Please close the open end of a fuel feed pump's cylinder, and give its piston spring something to push against. Fitters undo this piece to service the piston.

From the iron body's front face: the thread is M26 x 1.5, 16 mm deep. A copper ring, 26 x 32 x 2 mm, seals on the face. The spring is 16 mm outside, pushes with 65 to 90 N, and its end must sit 2.5 mm outside the face. The piston comes no closer than 23.5 mm inside the face. Diesel at up to 2.5 bar is behind the joint, road spray in front. There is one on each pump, so we need 1,500 a year.

Pressure and spring together push with little more than 200 N, so sealing and service decide this plug, not strength. It is turned from 32 mm hexagon bar in free-cutting 11SMnPb30 and zinc plated against spray.

The hexagon is as wide as the copper ring, so it presses on the ring's whole width, and its 9 mm height gives a spanner a good hold. A 23.6 mm relief behind the thread lets the head come down square on the ring.

The M26 thread has about 12.5 mm of full length. The plug ends 14 mm inside the face, 9.5 mm short of the piston's closest approach.

Since the spring must sit outside the face, the plug is hollow: a 17 mm pocket, 16.5 mm deep, reaches just into the head and keeps the 16 mm spring central. About 8.5 mm of solid head remains beyond it.

CAD program (OpenSCAD, mm):

```openscad
// Feed plug. z runs outward from the feed pump's joint face, so the body's front face is at z = 57.5; FEED_FRONT and PLUG_POCKET count the other way.

$fn = 96;
eps = 0.01;

RING_T = 2; // copper ring DIN 7603, for the 26 thread
FEED_FRONT = -57.5;
PLUG_POCKET = -60;

// rows: the starting height, then [diameter, to] or [diameter, end diameter, to]
FEED_PLUG = [
    [43.5],
    [24, 26, 44.5],
    [26, 57],
    [23.6, -FEED_FRONT + RING_T],
    [38, 66.8],
    [38, 31.5, 68.5]
];
FEED_PLUG_AF = 32;
FEED_PLUG_BORE = [[FEED_PLUG[0][0] - eps], [17, -PLUG_POCKET]];

function top(row) = row[len(row) - 1];

// A turned outline as [diameter, height] corners.
function corners(rows) = [
    for (i = [1 : len(rows) - 1])
        let (row = rows[i], prev = rows[i - 1])
        each [
            if (i == 1 || row[0] != prev[len(prev) - 2]) [row[0], top(prev)],
            [row[len(row) - 2], top(row)]
        ]
];

module spin(rows) {
    points = [for (p = corners(rows)) [p[0] / 2, p[1]]];
    rotate_extrude()
        polygon(concat([[0, points[0][1]]], points, [[0, top(points)[1]]]));
}

module hexagon() {
    bottom = FEED_PLUG[0][0];
    translate([0, 0, bottom - eps])
        cylinder(d = FEED_PLUG_AF / cos(30), h = top(top(FEED_PLUG)) - bottom + 2 * eps, $fn = 6);
}

intersection() {
    difference() {
        spin(FEED_PLUG);
        spin(FEED_PLUG_BORE);
    }
    hexagon();
}
```
